The turning column of a heavy robot arm joins the base's reducer (axis A1, vertical) to the shoulder (axis A2, horizontal). Sizes in mm from the A1 axis and the floor; x forward, y left.

- Below, at height 510: reducer case with a 456 spigot and 18 M16 on a 532 circle.
- A1 motor: 171 behind the axis, seat at 606, spigot 120, four M12 on 215. It is 190 square and about 350 tall with its plate, which is 200 square and has the spigot; its sockets reach 141 back from its own axis. It lifts out upward.
- Cable sleeve, 90 across, on the A1 axis, with a 110 x 12 seal.
- A2: x 500, height 860. Reducer at y -90, spigot 400, 36 M12 on 442. Ball bearing 150 x 225 x 35 between y 105 and 140, with a 210 seal outside it.
- Balancing cylinder's pin, 80 across: x -490, height 893, seat face y -237. It pulls up to 120 kN, 58 outside that face.
- Four A2 stop buffers, 48 across with M10 studs: y 130 and -130, seats at x 658, height 625, and at x 259, height 1024.
- Gauge for setting A2: M10, x 640, height 1084, seat y -10. Oil plugs M22 x 1.5: one for A1, two for A2.
- Cable post on two M8, 60 apart, at x 168, height 1036; conduit clamp on two M8, 84 apart, at x 146, y -150, height 820.
- Peak torque: 21 kN m about A1, 30 about A2.
- 600 a year; dusty hall.

The column has to join three bearing places on separate axes, and house a motor. One hollow casting does this without joints, so I choose ductile iron, sand cast on its side with cores for the tub and the barrel.

The tub's walls are 17 mm. A hatch of 450 x 270 in its roof lets the A1 motor in and out. The shoulder barrel is much thicker, about 39 mm at the reducer, because 36 M12 threads, 25 deep, must stand in its end face.

The support bearing goes in from inside the barrel against a shoulder, and its seal from outside. Both seats and the reducer's pilot share one axis. A sharp edge outside would cut the seal as it goes in, so the outer mouth of its bore has a chamfer 1.5 mm long at 20 degrees, which opens it from 210 to 211.1 mm.

The cylinder's pull bends its pin with 120 x 0.058 = 7.0 kN m at the seat face. The pin therefore sits 100 mm deep in a boss with about 20 mm of iron round it, and a screw holds it on the floor of the bore.

Most machined faces carry 4 mm of stock.

The part in FreeCAD (millimetres):

```python
"""Column."""

import math
import FreeCAD as App
import Part
from FreeCAD import Vector

A2_OUT, A2_HIGH = 500, 860
STOCK = 4  # left on cast faces that are machined
DRAFT = math.tan(math.radians(2))
EASY = 0.02
PRESS = 0.01
LEAD = 1  # lead-in chamfer
PITCH = {3: 0.5, 4: 0.7, 5: 0.8, 6: 1, 8: 1.25, 10: 1.5, 12: 1.75, 14: 1.5, 16: 2, 18: 1.5, 22: 1.5, 36: 2, 95: 2}
TAP_DRILL = {3: 2.5, 4: 3.3, 5: 4.2, 6: 5, 8: 6.8, 10: 8.5, 12: 10.2, 14: 12.5, 16: 14, 18: 16.5, 22: 20.5, 36: 34}
WAYS = {"+X": (1, 0, 0), "-X": (-1, 0, 0), "+Y": (0, 1, 0), "-Y": (0, -1, 0), "+Z": (0, 0, 1), "-Z": (0, 0, -1)}


def on(way, x=0, y=0, z=0):
    """The placement at a point that looks along an axis, or at an angle from +x toward +z."""
    if way in WAYS:
        across = Vector(0, 1, 0) if "X" in way else Vector(1, 0, 0)
        normal = Vector(*WAYS[way])
    else:
        across = Vector(0, 1, 0)
        normal = Vector(math.cos(math.radians(way)), 0, math.sin(math.radians(way)))
    return App.Placement(Vector(x, y, z), App.Rotation(across, normal.cross(across), normal, "ZXY"))


def shifted(at, x=0, y=0, z=0):
    """The placement moved along its own axes."""
    return at * App.Placement(Vector(x, y, z), App.Rotation())


def polar(radius, angle, x=0, y=0):
    return x + radius * math.cos(math.radians(angle)), y + radius * math.sin(math.radians(angle))


def circle_of(count, radius, half_step=False):
    return [polar(radius, (k + half_step / 2) * 360 / count) for k in range(count)]


def four(x, y):
    return [(x, y), (-x, y), (-x, -y), (x, -y)]


def side(y):
    """The plane across y, drawn in x and z."""
    return on("-Y", y=y)


def outline(corners, at=on("+Z"), cubic=False):
    """A closed wire through corners (u, v) or (u, v, radius), rounded with arcs or with cubic curves."""
    points, bends = [at.multVec(Vector(c[0], c[1], 0)) for c in corners], []
    for k, here in enumerate(points):
        if len(corners[k]) < 3 or not corners[k][2]:
            bends.append((here, None, here))
            continue
        back, ahead = points[k - 1] - here, points[(k + 1) % len(points)] - here
        half = back.getAngle(ahead) / 2
        run = min(corners[k][2] / math.tan(half), 0.48 * back.Length, 0.48 * ahead.Length)
        radius = run * math.tan(half)
        back.normalize()
        ahead.normalize()
        start, end = here + back * run, here + ahead * run
        if cubic:
            handle = 4 / 3 * radius * math.tan((math.pi - 2 * half) / 4)
            curve = Part.BezierCurve()
            curve.setPoles([start, start - back * handle, end - ahead * handle, end])
        else:
            middle = (back + ahead).normalize() * (radius * (1 / math.sin(half) - 1))
            curve = Part.Arc(start, here + middle, end)
        bends.append((start, curve, end))
    edges = []
    for bend, following in zip(bends, bends[1:] + bends[:1]):
        if bend[1]:
            edges.append(bend[1].toShape())
        edges.append(Part.LineSegment(bend[2], following[0]).toShape())
    return Part.Wire(edges)


def oblong(length, width, radius=0, x=0, y=0):
    return [(x + u, y + v, radius) for u, v in four(length / 2, width / 2)]


def even(rows, count):
    """Rows at even steps, on curves that pass through the given ones and never overshoot them."""
    steps = [math.hypot(b[0] - a[0], b[1] - a[1]) for a, b in zip(rows, rows[1:])]
    rates = [[(v - u) / h for u, v in zip(a, b)] for a, b, h in zip(rows, rows[1:], steps)]
    slopes = [rates[0], *([2 * p * q / (p + q) if p * q > 0 else 0 for p, q in zip(a, b)] for a, b in zip(rates, rates[1:])), rates[-1]]
    out = []
    for i in range(count):
        s, k = i * sum(steps) / (count - 1), 0
        while k < len(steps) - 1 and s > steps[k]:
            s, k = s - steps[k], k + 1
        t, h = s / steps[k], steps[k]
        out.append([(1 + 2 * t) * (1 - t) ** 2 * a + t * (1 - t) ** 2 * h * p + t * t * (3 - 2 * t) * b + t * t * (t - 1) * h * q for a, b, p, q in zip(rows[k], rows[k + 1], slopes[k], slopes[k + 1])])
    return out


def outward(solid):
    """The solid with its faces looking outward."""
    if solid.Volume < 0:
        solid.reverse()
    return solid


UPRIGHT = App.Placement(Vector(), App.Rotation(Vector(1, 0, 0), Vector(0, 0, 1), Vector(0, -1, 0), "ZXY"))
SEAM = App.Placement(Vector(), App.Rotation(Vector(-0.6, -0.8, 0), Vector(0.8, -0.6, 0), Vector(0, 0, 1), "ZXY"))


def revolved(profile, at):
    """Revolves corners (radius, height) about the placement's z, from its x."""
    face = Part.Face(outline(profile, at * UPRIGHT))
    return outward(face.revolve(at.Base, at.Rotation.multVec(Vector(0, 0, 1)), 360))


def turn(profile, at=on("+Z")):
    """A turned body, with its seam out of the way."""
    return revolved(profile, at * SEAM)


def slab(corners, at, depth):
    return outward(Part.Face(outline(corners, at)).extrude(at.Rotation.multVec(Vector(0, 0, depth))))


def ruled(wires):
    return outward(Part.makeLoft(wires, True, True))


def boss(at, length, width, depth, radius=8):
    """A drafted pad whose top lies in the plane."""
    grow = depth * DRAFT
    return ruled([outline(oblong(length + 2 * grow, width + 2 * grow, radius + grow), shifted(at, z=-depth)), outline(oblong(length, width, radius), at)])


def disc(radius, low, high, edge=0.5):
    """The profile of a disc with broken edges."""
    return [(radius - edge, low), (radius, low + edge), (radius, high - edge), (radius - edge, high), (0, high), (0, low)]


def land(at, inner, outer):
    """Cutter for a machined ring face."""
    return [revolved([(inner, 0), (outer, 0), (outer, STOCK + 1), (inner, STOCK + 1)], at)]


def bore(at, radius, depth, lead=LEAD, slope=45):
    """Cutter for a bore, from its mouth inward; lead and slope: the chamfer's length and its angle to the axis."""
    rim = radius + lead * math.tan(math.radians(slope))
    return [revolved([(0, -depth), (radius, -depth), (radius, -lead), (rim, 0), (rim, 1), (0, 1)], at)]


def holes(at, spots, d, depth, kind="drill"):
    """Cutters for holes: drill, spot (flat floor), tap, tap through."""
    if kind == "spot":
        profile = [(0, -depth), (d / 2, -depth), (d / 2, 2), (0, 2)]
    else:
        drill, deep, wall = d, depth + 1, []
        if "tap" in kind:
            drill = TAP_DRILL[d]
            wall = [(drill / 2, -depth), (d / 2, -depth)]
            if kind == "tap":
                deep = depth + 3 * PITCH[d]
        profile = [(0, -deep - drill / 2 * math.tan(math.radians(20))), (drill / 2, -deep), *wall, (d / 2, 2), (0, 2)]
    return [revolved(profile, shifted(at, x, y)) for x, y in spots]


def oil_port(name, at, proud, wall):
    """A DIN 3852 port, M22 x 1.5, whose seat lies in the plane."""
    return {name + " seat": holes(shifted(at, z=proud), [(0, 0)], 30, proud, "spot"), name: holes(at, [(0, 0)], 22, 14, "tap"), name + " way": holes(at, [(0, 0)], 12, wall)}


LONG_REACH = 113
GAUGE_GAP = 2


def gauge_port(at, wall):
    return {"gauge thread": holes(at, [(0, 0)], 10, 10, "tap"), "gauge way": holes(at, [(0, 0)], TAP_DRILL[10], wall)}


POST_SCREWS = [(0, -30), (0, 30)]
RING_R = 287
RING_SCREWS = circle_of(18, 266, True)
DOG_PAD = 294
COLUMN_LOW, COLUMN_FLOOR, COLUMN_SEAT, COLUMN_WALL = 510, 590, 606, 17
TUB = [(548, -272, 70, 185), (605, -330, 105, 203), (700, -410, 168, 212), (800, -510, 200, 215), (900, -562, 205, 215), (1050, -565, 205, 215)]  # height, rear, half width at the rear, half width
TUB_ROOF = [(-620, 930), (-330, 1005, 300), (-100, 1022, 300), (700, 1022)]
TUB_FRONT, TUB_KEEL = 600, [(232, 534), (545, 588, 100), (700, 800)]
HATCH, HATCH_TOP = (450, 270, -95), 1036  # length, width, middle
MAIN_MODULE, MAIN_PINION, A1_WHEEL = 3, 20, 94
A1_SEAT = on("+Z", -MAIN_MODULE * (MAIN_PINION + A1_WHEEL) / 2, 0, COLUMN_SEAT)
SHOULDER_RIGHT, SHOULDER_LEFT, SHOULDER_R = -90, 160, 240
SHOULDER = on("+Y", A2_OUT, 0, A2_HIGH)
A2_CASE_SCREWS = circle_of(36, 221)
MOTOR_SCREWS = circle_of(4, 107.5, True)  # IEC 60072 flange FF215
PIVOT_X = -490
PIVOT_Z = 893
PIVOT_FACE = -237
PIVOT_R, PIVOT_DEEP = 40, 100
PIVOT = on("-Y", PIVOT_X, PIVOT_FACE, PIVOT_Z)
BUFFER_Y, BUFFER_LONG = 130, 45
CHIN, NAPE = [shifted(on(angle + way, polar(radius, angle, A2_OUT)[0], 0, polar(radius, angle, 0, A2_HIGH)[1]), z=-BUFFER_LONG) for radius, angle, way in ((280, -47, 90), (288, 137, -90))]  # seats of the A2 buffers
A2_BUFFERS = [(BUFFER_Y, 0), (-BUFFER_Y, 0)]
CLAMP_SCREWS = [(-42, 0), (42, 0)]
COLUMN_CLAMP = on("-Y", 146, -150, 820)
POST_FOOT = on("+Z", 168, 0, HATCH_TOP)
A2_GAUGE_R, A2_GAUGE_ANGLE, STOP_LUG_FACE = 264, 58, 105
A2_GAUGE = shifted(on("-Y", polar(A2_GAUGE_R, A2_GAUGE_ANGLE, A2_OUT)[0], STOP_LUG_FACE, polar(A2_GAUGE_R, A2_GAUGE_ANGLE, 0, A2_HIGH)[1]), z=GAUGE_GAP + LONG_REACH)
A2_FILL, A2_DRAIN = shifted(on(20, A2_OUT, 75, A2_HIGH), z=224), on("-Z", A2_OUT + 30, 60, 578)
A1_FILL = on("+Z", 15, 94, COLUMN_SEAT - 2)
SUPPORT_BEARING, SUPPORT_IN = (150, 225, 35), 20  # bore, outside, width; from the barrel's left face


def support_bores(at, boss_radius):
    """Seats of a support bearing and its seal; the plane lies in the barrel's left face and looks inward."""
    radius, face = SUPPORT_BEARING[1] / 2, shifted(at, z=SUPPORT_IN + SUPPORT_BEARING[2])
    outside = at * App.Placement(Vector(), App.Rotation(Vector(1, 0, 0), 180))  # the seal goes in from outside, over a gentle chamfer
    return {"bearing boss": land(face, radius - 10, boss_radius), "bearing seat": bore(face, radius - PRESS, SUPPORT_BEARING[2]), "support seal seat": bore(outside, 105, SUPPORT_IN + 1, 1.5, 20),
            "retaining screws": holes(face, circle_of(4, radius + 8.5, True), 8, 13, "tap")}


COLUMN_CUTS = {
    "foot face": land(on("-Z", z=COLUMN_LOW), 220, 292),
    "A1 pilot": bore(on("-Z", z=COLUMN_LOW), 228 + EASY, 17),
    "lug screws": holes(on("-Z", z=COLUMN_LOW), RING_SCREWS, 16, 27, "tap"),
    "motor seat": land(A1_SEAT, 50, 128),
    "motor pilot": bore(A1_SEAT, 60 + EASY / 2, 10),
    "motor screws": holes(A1_SEAT, MOTOR_SCREWS, 12, 23, "tap"),
    "sleeve boss": land(on("+Z", z=COLUMN_SEAT), 0, 128),
    "sleeve seal seat": bore(on("+Z", z=COLUMN_SEAT), 55, 12),
    "post screws": holes(POST_FOOT, POST_SCREWS, 8, 18, "tap"),
    "reducer face": land(on("-Y", A2_OUT, SHOULDER_RIGHT, A2_HIGH), 175, 243),
    "A2 pilot": bore(on("-Y", A2_OUT, SHOULDER_RIGHT, A2_HIGH), 200 + EASY, 22),
    "A2 case screws": holes(on("-Y", A2_OUT, SHOULDER_RIGHT, A2_HIGH), A2_CASE_SCREWS, 12, 25, "tap"),
    **support_bores(on("-Y", A2_OUT, SHOULDER_LEFT, A2_HIGH), 148),
    "pivot face": land(PIVOT, 0, 64),
    "pivot floor": holes(shifted(PIVOT, z=STOCK - PIVOT_DEEP), [(0, 0)], 40, STOCK, "spot"),
    "pivot bore": bore(PIVOT, PIVOT_R, PIVOT_DEEP),
    "pivot screw": holes(shifted(PIVOT, z=-PIVOT_DEEP), [(0, 0)], 16, 34, "tap through"),
    "clamp screws": holes(COLUMN_CLAMP, CLAMP_SCREWS, 8, 18, "tap"),
    "front buffer seats": holes(shifted(CHIN, z=4), A2_BUFFERS, 52, 4, "spot"),
    "front buffer threads": holes(CHIN, A2_BUFFERS, 10, 20, "tap"),
    "rear buffer seats": holes(shifted(NAPE, z=18), A2_BUFFERS, 52, 18, "spot"),
    "rear buffer threads": holes(NAPE, A2_BUFFERS, 10, 20, "tap"),
    **oil_port("A2 filler", A2_FILL, 14, 30), **oil_port("A2 drain", A2_DRAIN, 6, 96), **oil_port("A1 filler", A1_FILL, 6, 37),
    **gauge_port(A2_GAUGE, 82),
}


def tub(inset, low):
    """The column's boat-shaped body, or with an inset the room in it."""
    plans = []
    for z, rear, stern, half in even(TUB, 12):
        rear, stern, half, front = rear + 1.3 * inset, stern - inset, half - inset, TUB_FRONT - inset
        plans.append(outline([(rear, 0, 150), (rear + 10, -stern, 60 - inset), (-170, -half, 160), (-10, -half + 4, 130 - inset), (200 - inset / 2, inset - 84, 120), (front, inset - 80, 20),
                              (front + 6, 0, 100), (front, 146 - inset, 20), (180, 152 - inset, 120), (10, half - 10, 160), (-215, half - 20, 130), (rear + 10, 75 - inset, 60 - inset)], on("+Z", z=z), cubic=True))
    roof = lambda y: outline([(x, z - inset - abs(y) * DRAFT, *r) for x, z, *r in TUB_ROOF] + [(700, 1200), (-620, 1200)], side(y))
    keel = lambda y: outline([(x, z + abs(y) * DRAFT, *r) for x, z, *r in TUB_KEEL] + [(700, 500), (232, 500)], side(y))
    body = outward(Part.makeLoft(plans, True, False, False, 8))
    body = body.cut(ruled([roof(-300), roof(0), roof(300)]))
    if low:
        return body.cut(Part.makeBox(2000, 1000, 200, Vector(-1000, -500, low - 200)))
    return body.cut(ruled([keel(-300), keel(0), keel(300)]))


def buffer_bar(at):
    """The bar across the column that carries a pair of buffers."""
    corners = lambda less: [at.multVec(Vector(0, v, w)) for v, w in ((38 - less, 7 - less), (less - 38, 7 - less), (less - 38, less / 2 - 12), (less / 2, less - 50), (38 - less, less - 50))]
    return ruled([outline([(p.x, p.z, 5) for p in corners(abs(y) * DRAFT)], side(y)) for y in (-BUFFER_Y - 30, 0, BUFFER_Y + 30)])


def column_blank():
    x, z = polar(A2_GAUGE_R - 12, A2_GAUGE_ANGLE, A2_OUT, A2_HIGH)
    pieces = [
        turn([(0, COLUMN_LOW - STOCK), (RING_R, COLUMN_LOW - STOCK), (RING_R, 548, 8), (232, COLUMN_FLOOR - 4, 30), (0, COLUMN_FLOOR + 30)]),
        turn([(0, SHOULDER_RIGHT - STOCK), (SHOULDER_R - 1, SHOULDER_RIGHT - STOCK), (SHOULDER_R + 2, 0), (SHOULDER_R - 2, 70, 300), (216, SHOULDER_LEFT, 8), (0, SHOULDER_LEFT)], SHOULDER),
        ruled([outline([(560, 720), (668 - less, 720), (640 - less, 664), (650 - less, 620), (600, 590 + less), (240, 534 + less), (240, 640)], side(y)) for y, less in ((-72, 3), (0, 0), (134, 5))]),
        buffer_bar(CHIN),
        buffer_bar(NAPE),
        boss(on("+Z", HATCH[2], 0, HATCH_TOP), HATCH[0] + 30, HATCH[1] + 30, 42, 115),
        boss(shifted(POST_FOOT, x=-12), 60, 90, 20),
        turn([(0, 170), (62, 170), (60, STOCK - PIVOT_FACE), (0, STOCK - PIVOT_FACE)], on("-Y", PIVOT_X, 0, PIVOT_Z)),
        boss(COLUMN_CLAMP, 108, 44, 72),
        ruled([outline(oblong(wide, wide, 8, x, z), side(y)) for y, wide in ((A2_GAUGE.Base.y, 49), (0, 50), (70, 45))]),  # the gauge's boss
        boss(on("+X", DOG_PAD + 2, 0, 528), 128, 32, 30, 4),  # a pad on the front of the foot
        ruled([outline([(230, 548 + less), (490, 596 + less), (490, 620 - less), (230, 574 - less)], side(y)) for y, less in ((-60, 0), (-98, 3))]),  # rib along the chin
        turn([(0, -20), (12, -20), (12, 14, 3), (0, 14)], on("-Z", A2_OUT - 5, 0, 574)),  # locating nub
        boss(on("+Y", A2_DRAIN.Base.x, 86, 602), 44, 52, 86),
        boss(on("-Y", -140, -340, 548), 80, 20, 200, 6),  # outrigger for a tool supply
    ]
    body = tub(0, None)
    for piece in pieces:
        body = body.fuse(piece)
    return body.removeSplitter()


def column_room():
    body = tub(COLUMN_WALL, COLUMN_FLOOR)
    body = body.cut(slab([(330, 560), (700, 560), (700, 1100), (190, 1100), (215, 988), (400, 988), (400, 640)], side(200), 400))
    body = body.fuse(slab([(290, 594), (480, 594, 100), (615, 610, 10), (615, 720), (290, 720)], side(110), 158))
    body = body.cut(turn(disc(SHOULDER_R - 8, -200, 200), SHOULDER))
    body = body.cut(turn(disc(22, -80, 0), A2_DRAIN))
    for at in (A1_SEAT, on("+Z", z=COLUMN_SEAT)):
        body = body.cut(turn([(0, -30), (126, -30), (122, STOCK), (0, STOCK)], at))
    body = body.cut(turn([(0, 104), (57, 104, 15), (60, 260), (0, 260)], on("-Y", PIVOT_X, 0, PIVOT_Z)))
    for piece in (
        turn(disc(PIVOT_R - STOCK, STOCK - PIVOT_DEEP, 17), PIVOT),
        slab(oblong(*HATCH[:2], 100, HATCH[2]), on("+Z", z=975), 80),
        turn([(0, 490), (224, 490), (224, 545), (208, 568, 6), (49, 568), (49, 640), (0, 640)]),
        turn(disc(56, -50, 30), A1_SEAT),
        turn([(0, -115), (196, -115), (196, 138, 20), (146, 138, 12), (144, 101), (108.5, 101), (108.5, 136), (101, 136), (101, 180), (0, 180)], SHOULDER),
    ):
        body = body.fuse(piece)
    return body.removeSplitter()


blank = column_blank()
room = column_room()

part = blank.cut(room)
for tools in COLUMN_CUTS.values():
    part = part.cut(tools)

result = part
Part.show(result)
```
